- Needed: the seat that carries a drone's motor on top of its tubular arm. 800 a year.
- Datum: the rotor axis; x runs outward along the arm.
- Motor: base 43 mm across, four M3 threads on a 25 mm circle, screwed from below. The M3 button heads are 5.7 mm across and 1.65 mm high. The turning bell is 46 mm across.
- Arm: a 16 mm tube. Two clamp blocks on it, centred at x = ±24 and 28 mm wide, offer flat tops 1 mm above the tube. Their M2.5 screws stand at y = ±11 and have 4.5 mm heads, which lie on this part.
- Loads: 44 N upward thrust and 0.8 N m about the rotor axis.
- Outdoors, in the propeller's wash; keep it light.

All the interfaces lie in two parallel planes, so a flat plate does the job. It is laser-cut from 1.9 mm 7075 aluminium and anodised.

A 44 mm disc carries the motor's base, and a 30 mm wide band reaches over both clamps. The motor's screws are turned 45 degrees to the arm. On the arm's centre line their 1.65 mm heads would not fit in the 1 mm above the tube. At y = ±8.8 they hang beside its crown.

The clamp screws lie 26.4 mm from the rotor axis, so their heads clear the bell by 1.1 mm.

In bending, each clamp takes 22 N at 15.2 mm from the motor's screws, or 333 N mm. Across the centre hole 33 mm of width remains, and the stress is 333 / 19.9 mm³ = 17 MPa. The plate also has an 11 mm centre hole. It ends at x = ±28 mm, just past the clamps, and weighs 9.8 g. A 24 mm wide tail that ran 71 mm inboard would carry nothing, and even with slots it would add 3.9 g, against the need to keep it light.

The part in OpenSCAD (millimetres):

```openscad
// Motor plate.

$fn = 96;

M25_CLEAR = 2.7;
M3_CLEAR = 3.2;
PLATE_T = 1.9;
PLATE_CORNER = 2;
CLAMP_AT = 24;
CLAMP_SCREW = 11;
MOUNT_D = 44;
MOUNT_NOSE = 28;
MOUNT_W = 30;
MOUNT_EYE = 11;
MOTOR_HOLES = 25;

eps = 0.01;

module outline() {
    difference() {
        // inner corners, where the disc meets the bar
        offset(r = -PLATE_CORNER) offset(delta = PLATE_CORNER) {
            circle(d = MOUNT_D);
            // outer corners of the bar
            offset(r = PLATE_CORNER) offset(delta = -PLATE_CORNER)
                square([2 * MOUNT_NOSE, MOUNT_W], center = true);  // ends just past both clamps
        }
        circle(d = MOUNT_EYE);
    }
}

module hole(d) {
    translate([0, 0, -eps])
        cylinder(d = d, h = PLATE_T + 2 * eps);
}

module motor_screws() {
    for (k = [0 : 3])
        rotate([0, 0, 45 + 90 * k])
            translate([MOTOR_HOLES / 2, 0, 0])
                hole(M3_CLEAR);
}

module clamp_screws() {
    for (x = [-CLAMP_AT, CLAMP_AT], y = [-CLAMP_SCREW, CLAMP_SCREW])
        translate([x, y, 0])
            hole(M25_CLEAR);
}

difference() {
    linear_extrude(height = PLATE_T)
        outline();
    motor_screws();
    clamp_screws();
}
```
